- Carries a toy quadcopter's propeller above its gearbox: 6.9 mN m, 0.6 N of lift, up to 6,100 rpm, and blade strikes.
- Datum: top face of the lower bush, z up.
- Bushes: 2.0 bore, 2 long, at z -2 to 0 and z 12.5 to 14.5.
- Gear: nylon hub, bore 1.96 to 2.025, z 8.1 to 12.35, put on from above. It must not slip or ride up, and it takes the lift against the upper bush.
- Shaft and gear together float 0.3 between the bushes.
- Propeller: 2.0 bore from z 16.1, closed at z 30.3, with a flat 0.66 from the axis above z 28.0. A 1.2 screw crosses it at z 26.7, parallel to the flat.
- Used outdoors in dry weather.
- 400,000 a year.

One thicker stretch does two jobs. Between z 0.15 and 8.1 the shaft is 2.5 mm: its lower shoulder rests on the lower bush in a landing, and its upper one pushes the gear up when the rotor lifts. Heading suits this at 400,000 a year, as both ends are extruded down from the wire with hardly any waste. Stainless 304 needs no plating that would change the fits.

The journals are ground to 1.96 mm, for 0.04 mm of play. Above the shoulder a knurl of 2.08 to 2.12 mm bites into the gear's bore.

The shaft is 33 mm long, and its top is the propeller's stop. A flat 0.35 mm deep on the last 2.4 mm turns the propeller and sets its angle, so that a 1.25 mm cross hole lines up with the screw. That hole leaves 0.35 mm on each side, the weakest section, though the propeller's bore encloses it.

The model, in build123d:

```python
"""Rotor shaft. Here z = 0 lies 6.1 above the brief's datum, the top face of the lower bush."""

from build123d import *

BUSH_L = 2
LOW_BUSH_Z, TOP_BUSH_Z, END_FLOAT = -8.1, 6.4, 0.3
SHAFT_D, BARREL_D, KNURL_D, SHAFT_Z, SHAFT_TOP = 1.96, 2.5, 2.08, -8.8, 24.2
FLAT_DEPTH, FLAT_Z = 0.35, 21.8  # the flat that clocks and drives the propeller
BARREL_Z = LOW_BUSH_Z + BUSH_L + END_FLOAT / 2
WHEEL_HUB_Z = 2
WHEEL_HUB_TOP = TOP_BUSH_Z - END_FLOAT / 2
PROP_SCREW_Z = 20.6
SHAFT_HOLE = 1.25


def turned(profile):
    """A body of revolution about z from (radius, z) corners."""
    with BuildPart() as body:
        with BuildSketch(Plane.XZ):
            Polygon(*profile, align=None)
        revolve(axis=Axis.Z)
    return body.part


def shaft_profile():
    r, barrel, knurl = SHAFT_D / 2, BARREL_D / 2, KNURL_D / 2
    return [(0, SHAFT_Z), (r - 0.25, SHAFT_Z), (r, SHAFT_Z + 0.3), (r, BARREL_Z), (barrel, BARREL_Z), (barrel, WHEEL_HUB_Z), (knurl, WHEEL_HUB_Z),
            (knurl, WHEEL_HUB_TOP - 0.6), (r, WHEEL_HUB_TOP - 0.3), (r, SHAFT_TOP - 0.3), (r - 0.25, SHAFT_TOP), (0, SHAFT_TOP)]


def shaft_flat(play):
    """What the flat takes from the shaft's top."""
    with BuildPart() as flat:
        with Locations((SHAFT_D / 2 - FLAT_DEPTH + play, 0, FLAT_Z + 3 * play)):
            Box(2, 4, 4, align=(Align.MIN, Align.CENTER, Align.MIN))
    return flat.part


with BuildPart() as shaft:
    add(turned(shaft_profile()))
    add(shaft_flat(0), mode=Mode.SUBTRACT)
    with Locations(Location((0, 0, PROP_SCREW_Z), (90, 0, 0))):
        Cylinder(SHAFT_HOLE / 2, 4, mode=Mode.SUBTRACT)

result = shaft.part
```
